Operators tap a touch screen with a pen, 12 mm thick, 150 mm long and 15 g, and need somewhere to lay it down just below the buttons. The place is a flat upright panel of 1.5 mm stainless steel, 453 mm wide. Taking the top of the touch-pad holder below as datum, the free band runs from 0 to 135 mm, where the button plate begins. The pen must not roll off when someone brushes past, and must be easy to pick up with a gloved hand. The surface is wiped down with alcohol in a clean room. One goes on every machine, 20 a year.

A pen needs a floor and a front lip, and a clean room wants few joints that hold dirt. One strip of 1.5 mm stainless 304, cut by laser and folded three-sided, gives both. It is the panel's own metal, so it can be welded on and polished together with it.

The back leg is 22 mm high and lies flat on the panel for the weld. The floor reaches 28 mm out, which leaves 25 mm inside, twice the pen's thickness, so gloved fingers get behind it. The lip is 13.2 mm high outside and 11.7 mm above the floor, almost the height of the pen, so a knock doesn't roll it over.

At 380 mm the ledge is much longer than the pen, which can be dropped anywhere along it. The ends stay open for wiping. The two legs face each other closely, so the second fold needs a gooseneck punch.

The lip's two upper corners stand 28 mm out from the panel, where square ones could catch a sleeve or tear a glove. They are rounded to 5 mm in the laser cut, and all edges are deburred.

The part in CadQuery (millimetres):

```python
"""Console ledge.

Y points up and Z out of the panel. The origin is the floor's underside at the panel, midway along,
74 mm above the top of the touch-pad holder. LEDGE gives the ends and heights on the machine, and the depth.
"""

import cadquery as cq

SKIN = 1.5
LEDGE = ((825, 1205), (1184, 1206), 28)
LIP_CORNER = 5


def extent(area, more=0):
    return tuple(ends[1] - ends[0] + more for ends in area[:2])


long, high = extent(LEDGE)
deep = LEDGE[2]

# Bent sheet: a channel with a short front lip, open at the top (+Y)
piece = (
    cq.Workplane("YZ")
    .polyline([
        (0, 0),
        (high, 0),
        (high, SKIN),
        (SKIN, SKIN),
        (SKIN, deep - SKIN),
        (0.6 * high, deep - SKIN),
        (0.6 * high, deep),
        (0, deep),
    ])
    .close()
    .extrude(long / 2, both=True)
)

# Inner bends, then outer bends
piece = (
    piece.edges("|X")
    .edges(cq.selectors.BoxSelector(
        (-long, SKIN / 2, SKIN / 2), (long, 1.5 * SKIN, deep - SKIN / 2)
    ))
    .fillet(SKIN)
)
piece = piece.edges("|X and <Y").fillet(2 * SKIN)

# The lip's upper corners, round so that they don't catch sleeves or gloves
piece = piece.edges("|Z").edges(">Z").fillet(LIP_CORNER)

result = piece
```
